Hot and cold water meet in the foot of a basin faucet and leave upward to the spout. Heights count from its underside, which is pressed on a rubber gasket over two 28 mm deck holes, 100 apart. Through it, on the same centres, pass two valve stems of 21.9 diameter, whose 23.5 mm shoulders press down at height 10 and whose 5 mm side ports face each other at height 4.8. In the middle it takes a collar 22 across, with a spigot of 18.9 x 6.5, whose shoulder sits at height 18. Pressure reaches 8.6 bar, and a 150 N sideways pull on the spout acts 295 mm up. It is in plain view and often wet. We make 10,000 a year.

An inner passage rules out simple machining: drilled from the side, it would leave plugs in view. I cast the base in CC754S brass in a metal die with a sand core, then bore the seats. Buffing and plating wait until the stems and the collar are brazed in, as that heat would spoil the chrome.

The core is 16 wide and 5 high, with a 14 mm riser in the middle. It leaves 2.3 mm below and 2.7 above. At 8.6 bar the thinner wall sees 0.86 x 16² / (2 x 2.3²) = 21 MPa.

The plate is 145 x 45 with round ends, so it covers each deck hole by 8.5 mm all round. A boss 28 across rises to height 18 and gives the collar a seat 7 deep with about 4 mm of wall round it, to take the spout's moment.

The stem seats are bored 22 and the collar's 19. Each is 0.1 mm over its mate, a gap that brazing alloy fills. Outside faces have 2 degrees of draft, and the top edge is rounded.

The part in CadQuery (millimetres):

```python
"""Faucet base."""

import cadquery as cq

SPREAD = 100
BASE_L, BASE_W, BASE_T, BASE_R, BASE_DRAFT = 145, 45, 10, 4, 2
BOSS_D, BOSS_TOP, BOSS_COVE = 28, 18, 3
WATERWAY_W, WATERWAY_H, WATERWAY_Z, RISER_D = 16, 5, 4.8, 14  # cored
STEM_SEAT = 22
COLLAR_SEAT = 19
COLLAR_SEAT_L = 7


def base_outside():
    """The round-ended plate with its boss for the collar."""
    plate = (
        cq.Workplane("XY")
        .slot2D(BASE_L, BASE_W)
        .extrude(BASE_T, taper=BASE_DRAFT)
        .faces(">Z")
        .edges()
        .fillet(BASE_R)
    )
    boss = (
        cq.Workplane("XY", origin=(0, 0, BASE_T))
        .circle(BOSS_D / 2)
        .extrude(BOSS_TOP - BASE_T, taper=BASE_DRAFT)
    )
    return (
        plate.union(boss)
        .edges(cq.selectors.NearestToPointSelector((0, 0, BASE_T)))
        .fillet(BOSS_COVE)
        .faces(">Z")
        .edges()
        .fillet(BASE_R / 4)
    )


def waterway():
    """The cored passage between the stems, with its riser to the spout."""
    passage = (
        cq.Workplane("YZ", origin=(0, 0, WATERWAY_Z))
        .slot2D(WATERWAY_W, WATERWAY_H)
        .extrude(SPREAD / 2, both=True)
    )
    riser = (
        cq.Workplane("XY", origin=(0, 0, WATERWAY_Z))
        .circle(RISER_D / 2)
        .extrude(BOSS_TOP)
    )
    return passage.union(riser)


result = (
    base_outside()
    .cut(waterway())
    .copyWorkplane(cq.Workplane("XY", origin=(0, 0, BOSS_TOP)))
    .rarray(SPREAD, 1, 2, 1)
    .hole(STEM_SEAT)
    .pushPoints([(0, 0)])
    .hole(COLLAR_SEAT, COLLAR_SEAT_L)
)
```
